On a hand press used all day, this is what the palm holds at the end of an iron lever, with pulls of 200 N as a rule and 400 N at times. It fits over a round tang 18 mm across and 82 mm long, with a 4 mm radius at its free end, and must neither creep off nor turn in use. Hands are about 85 mm wide and often oily, the workshop may be cold and damp, and 4,000 a year are wanted.

Cold iron and long shifts call for something soft, and oily hands rule out foams that swell. Closed-cell NBR foam answers both, moulded over a core pin.

The bore is moulded at 16 mm, 2 mm under the tang, so the sleeve holds by its own stretch and needs no glue. It is 82 mm deep and closed by a 6 mm end, which covers the iron and sets how far the sleeve goes on.

At 88 mm long it takes the whole hand. The outside is about 27 mm in the middle and swells to a 28.5 mm bead at each end, so the hand has an edge to bear on when it slips. The edges are rounded for the palm.

The part in CadQuery (millimetres):

```python
"""Grip. A foam sleeve with a bead at each end, stretched over the tang."""

import cadquery as cq

TANG_D = 18
TANG_L, GRIP_STRETCH = 82, 2
GRIP_D, GRIP_BEAD_D, GRIP_L, GRIP_BEAD_L = 27, 28.5, 88, 14


def outline(corners):
    """A face from its corners: (x, y) or (x, y, radius)."""
    points = [corner[:2] for corner in corners]
    face = cq.Sketch().polygon(points + points[:1])
    for x, y, radius in [corner for corner in corners if len(corner) == 3]:
        face = face.vertices(cq.selectors.NearestToPointSelector((x, y, 0))).fillet(radius).reset()
    return face


def turned(corners):
    """A solid of revolution about z, from the corners (radius, z) of its half section."""
    return cq.Workplane("XZ").placeSketch(outline(corners)).revolve(360, (0, 0, 0), (0, 1, 0))


# The bore is drawn as moulded, the outside as fitted
bead, waist, bore, length = GRIP_BEAD_D / 2, GRIP_D / 2 - 0.5, (TANG_D - GRIP_STRETCH) / 2, GRIP_L

result = turned([(bore, 0), (bead, 0, 3), (bead, GRIP_BEAD_L - 4, 10), (waist, GRIP_BEAD_L, 6), (waist + 1, length / 2, 600), (waist, length - GRIP_BEAD_L, 6),
               (bead, length - GRIP_BEAD_L + 4, 10), (bead, length, 6), (0, length), (0, TANG_L), (bore, TANG_L, 4)])
```
